Between charges, the charging socket on a pool robot's rear wall must be kept free of water and grit. The owner opens and shuts it with wet fingers, and must not be able to lose the closure.
- Datum: the socket's axis on the wall's face; seen from outside, x right, y up, z outward, mm.
- Socket: a round flange of 48, 2 thick. Its mouth is 32 x 13, corners R2 and 12 deep.
- Inside, two contacts and a key rib rise 5.5 from the mouth's floor.
- A free hole of 4 goes through the 3.5 wall at (−26, 17).
- It must stay in during a three-hour run, in chlorinated water and sun.
- Quantity: 30,000 a year.

Only a soft part can seal a moulded mouth by its own squeeze, and silicone bears both sun and chlorine. It is pressed in one piece with its tether.

The tongue is 32.9 x 13.9, so it is squeezed by about 0.45 a side. It goes in 6 deep; the contacts leave 6.5. A hollow from below leaves walls of about 2.4, which yield as it enters, and the tip is bevelled to find the mouth. A plate of 45 x 17 x 3 stops it on the socket's flange.

For wet fingers, a half-round tab stands 15 out of the plate, with curved ribs on both faces. A strap 6 wide and 1.5 thick runs to a stud in the 4 mm hole. The stud's lip is 6 across behind the wall, 1 a side over the hole. A soft lip of 5, only 0.5 a side over, may slip back out at a hard tug, and the closure is lost. The nose is 2.7 long ahead of the lip, and alone would end 0.8 short of the wall's inner face, with nothing to pull. So it runs on as a tail 2.8 thick and 20 long. When the lip meets the wall, 19.2 of the tail stands inside; it is pulled from there until the lip is through, and then cut off at the nose.

The model, in CadQuery:

```python
"""Port plug. Shuts the charging socket; z points out of the rear wall."""

from math import atan2, degrees, hypot
import cadquery as cq

WALL = 3.5  # the robot's rear wall
THIN = 3  # the plug's plate
STUD_HOLE = 4
STUD_TAIL = 20  # pulled from inside the wall, then cut off
PORT_FLANGE = 2
PORT_MOUTH = (32, 13)
TETHER = (-26, 17)


def pad(w, h, r, z, height, draft):
    """A rectangle with round corners drawn out from level z, its sides leaning in by the draft."""
    sketch = cq.Sketch().rect(w, h).vertices().fillet(r)
    return cq.Workplane("XY", origin=(0, 0, z)).placeSketch(sketch).extrude(height, taper=draft)


def stud(d, grip):
    """A soft stud with a lip that catches behind a wall, and a tail to pull it through; it hangs from z = 0."""
    tip = grip + 3 + STUD_TAIL
    return (
        cq.Workplane("XZ")
        .polyline([
            (0, 0),
            (d / 2, 0),
            (d / 2, -grip),
            (d / 2 + 1, -grip - 0.3),
            (d / 2 - 0.6, -grip - 3),
            (d / 2 - 0.6, -tip),
            (0, -tip),
        ])
        .close()
        .revolve(360, (0, 0), (0, 1))
    )


(w, h), flange = PORT_MOUTH, PORT_FLANGE
plug = (
    pad(w + 13, h + 4, 3, flange, THIN, 3)
    .union(pad(w + 0.9, h + 0.9, 2.4, flange, -5, 1))
    .union(pad(w + 0.6, h + 0.6, 2.3, flange - 5, -1, 30))
    .cut(pad(w - 4, h - 4, 1, flange - 6, 6, 2))
)

# tether
dx, dy = TETHER[0] + w / 2, TETHER[1] - 4
strap = (
    cq.Workplane("XY", origin=(TETHER[0] - dx / 2, TETHER[1] - dy / 2, flange))
    .transformed(rotate=(0, 0, degrees(atan2(dy, dx))))
    .rect(hypot(dx, dy), 6)
    .extrude(1.5)
)
boss = cq.Workplane("XY").center(*TETHER).circle(3.5).extrude(flange + 1.5)
plug = plug.union(strap).union(boss).union(stud(STUD_HOLE, WALL).translate((*TETHER, 0)))

grip = cq.Workplane("XZ", origin=(0, 0, flange + 1))
tab = grip.moveTo(17, 0).threePointArc((0, 17), (-17, 0)).close().extrude(1.5, both=True)
plug = plug.union(tab)
for r in (8, 13):  # grip ribs
    outer, inner = r + 0.75, r - 0.75
    rib = (
        cq.Workplane("XZ", origin=(0, 0, flange + 1))
        .moveTo(outer, 0)
        .threePointArc((0, outer), (-outer, 0))
        .lineTo(-inner, 0)
        .threePointArc((0, inner), (inner, 0))
        .close()
        .extrude(2, both=True)
    )
    plug = plug.union(rib)

result = plug
```
